- The grip by which an operator steers and turns a hanging load of up to 50 kg.
- Plugs into two parallel, level steel legs, 104 mm between axes. Each has a socket of 15.2 mm bore, 40 mm deep, for a brazed joint.
- The mouths of the sockets are 223 mm from the axis that the load turns about.
- Its far end reaches 299 mm from that axis; with an equal grip opposite, the span is 598 mm.
- Must take 250 N straight down at its far end when someone leans on it.
- Held in a wet, gritty glove, about 80 mm across the palm.
- Quantity: 60 a year.

One piece of tube with a single 180° bend joins both legs and leaves no end or corner to catch a glove. The centreline radius follows from the legs: 104 / 2 = 52 mm, about 3.5 times the tube's diameter, which bends without a mandrel. Between the inner sides there are 89 mm for the hand.

The tube is 15 x 1.5 mm in S355. That leaves 0.1 mm all round in the socket for the braze. Each shank is 56.5 mm straight: 40 mm in the socket and 16.5 mm outside, so the bend starts well clear of the joint.

At the socket's mouth each side carries 125 N × 68.5 mm = 8.6 N m. With a section modulus of 196 mm³ that is 44 MPa, so the wall need not be thicker. The ends are chamfered 0.5 mm to enter the sockets.

The part in CadQuery (millimetres):

```python
"""Handle loop. The origin is the centre of the bend, 239.5 mm from the axis that the load turns about; the shanks run toward -X, and Z is up."""

import math

import cadquery as cq

LEAD = 0.5  # lead-in chamfer of the tube's ends
HANDLE_SPAN = 598
HANDLE_W = 104
LEG_X1 = 223
LEG_SOCKET_L = 40
LOOP_D, LOOP_WALL = 15, 1.5
LOOP_X = HANDLE_SPAN / 2 - LOOP_D / 2 - HANDLE_W / 2
LOOP_STRAIGHT = LOOP_X - LEG_X1 + LEG_SOCKET_L

r = HANDLE_W / 2
way = (
    cq.Workplane("XY")
    .moveTo(-LOOP_STRAIGHT, -r)
    .lineTo(0, -r)
    .threePointArc((r, 0), (0, r))
    .lineTo(-LOOP_STRAIGHT, r)
)
loop = (
    cq.Workplane("YZ", origin=(-LOOP_STRAIGHT, -r, 0))
    .circle(LOOP_D / 2)
    .circle(LOOP_D / 2 - LOOP_WALL)
    .sweep(way)
)
# the outer edges of both ends
loop = (
    loop.faces("<X")
    .edges()
    .filter(lambda e: e.Length() > math.pi * (LOOP_D - LOOP_WALL))
    .chamfer(LEAD)
)

result = loop
```
